- Right-hand leg of the bridge that carries a steel pan and the lifting handle of a self-playing instrument. One a year.
- Datum: the deck on which it stands, on the leg's middle line.
- Foot: two shoulder screws, 5.95 mm in diameter, at 12 and 32 mm. Their shoulders reach 5 mm into the leg from outside; M5 nuts clamp the inner face.
- Pan: M5 pivot bolt at 190 mm and M5 tilt bolt at 145 mm. The tilt must not wander.
- A striker's arm: M5 screw at 259 mm.
- Lamp: M10 x 1 stud at 305 mm.
- The crossbar lies on top at 318 mm.
- The pan's widest edge is 16.6 mm inside the leg's outer face.
- Lifting: 135 N of pull, or 182 N when lifted off centre, with up to 15.5 N·m of bending at the top.
- Dry indoor stage, in full view.

Everything that this leg carries lies on one line, so a flat bar, sawn to 318 mm and drilled, does the job without a fold or a tool. I use 28.6 x 6.35 mm stainless 304, which needs no paint and can be welded to the crossbar.

The thickness follows from the foot. The shoulders reach 5 mm in, so the bar must be thicker than that, or the nuts would tighten on the shoulders and leave the leg loose. It also leaves 10 mm to the pan's edge. The weakest section is at the 10.5 mm lamp hole: 15.5 N·m on 18.1 x 6.35²/6 = 121 mm³ gives 128 MPa, against a yield of about 205 MPa.

The two foot holes are reamed to 6 mm, because any slack over their 20 mm spacing grows about eightfold at the pan. The pan's two holes are 5.1 mm, close on M5 bolts, to hold the tilt. The arm's hole is an ordinary 5.5 mm.

CAD program (CadQuery, mm):

```python
"""Right upright."""

import cadquery as cq

INCH = 25.4
CLEAR = {3: 3.4, 4: 4.5, 5: 5.5, 6: 6.6, 8: 9, 10: 11}
BAR_W, BAR_T = 1.125 * INCH, INCH / 4
UPRIGHT_L = 318
FOOT_BOLTS = (12, 32)  # above the deck
FOOT_FIT_D = 6
SPOT_H = 305
SPOT_HOLE_D = 10.5
PAN_H = 190
PAN_INDEX = 45  # the tilt bolt lies so far under the pivot bolt
PAN_FIT_D = 5.1
ARM_BOLT_H = {-1: 231, 1: 259}  # left and right upright, above the deck


def upright_holes(side):
    """All but the two reamed holes at the foot."""
    index = [(PAN_H - PAN_INDEX, PAN_FIT_D)] if side > 0 else []
    return [*index, (PAN_H, PAN_FIT_D), (ARM_BOLT_H[side], CLEAR[5]), (SPOT_H, SPOT_HOLE_D)]


side = 1

bar = cq.Workplane("XY").box(BAR_T, BAR_W, UPRIGHT_L, centered=(True, True, False))
outer_face = cq.Workplane("YZ", origin=(BAR_T / 2, 0, 0))
for z, d in [(z, FOOT_FIT_D) for z in FOOT_BOLTS] + upright_holes(side):
    bar = bar.copyWorkplane(outer_face).pushPoints([(0, z)]).hole(d)

result = bar
```
